- Guides the compression spring of a snap mechanism and passes its force to a crank.
- The crank pin is 8 mm thick, with 2.7 mm between its collar and clip.
- The rod's far end slides and rocks, up to about 13 degrees, in a fixed steel ear, 2.5 mm thick, with a slot of 13 x 3.5 mm.
- From the pin's axis to the ear's near face: 90 mm at dead centre, up to 103 mm at the end of travel.
- The spring stands against the ear: 18 mm outside, 12 mm inside. At dead centre it must be 62 mm long and then pushes with 430 N.
- The rod may never leave the ear.
- 1,500 a year; greased, indoors.

At dead centre the spring fills 62 of the 90 mm between ear and pin, so the rod needs its spring shoulder 28 mm from the pin. The rest follows from sliding inside the coil.

A flat laser-cut profile does this in one piece: 2.5 mm S355, zinc plated. The stem is 11 mm wide; its diagonal of 11.3 mm passes through the 12 mm bore, and the 13 mm slot leaves room to rock. It runs 108 mm from the pin, so at the longest reach its end still stands about 2 mm beyond the ear's far face. The end is rounded.

The shoulder is 18 mm wide, as wide as the spring, and 6 mm long. Each side carries 215 N, only 14 MPa in shear. The eye is 14 mm across with an 8.25 mm hole.

The part in CadQuery (millimetres):

```python
"""Spring rod. About its eye; the stem slides through the fixed ear"""

import cadquery as cq

PLATE = 2.5
STUD_HOLE = 8.25
WEB = 6
CRANK_EYE = 14
ROD_L = 108
ROD_W = 11
ROD_SHOULDER = 28
MAIN_SPRING = {"wire": 3, "outer": 18, "active_coils": 12, "free_length": 83}

stem = (
    cq.Workplane("XY", origin=(-ROD_L / 2, 0, 0))
    .box(ROD_L, ROD_W, PLATE)
    .edges("|Z and <X")
    .fillet(3)
)
shoulder = cq.Workplane("XY", origin=(WEB / 2 - ROD_SHOULDER, 0, 0)).box(WEB, MAIN_SPRING["outer"], PLATE)
eye = cq.Workplane("XY").circle(CRANK_EYE / 2).extrude(PLATE / 2, both=True)

rod = (
    stem.union(shoulder)
    .union(eye)
    .faces(">Z")
    .workplane(origin=(0, 0, 0))
    .hole(STUD_HOLE)
)

result = rod
```
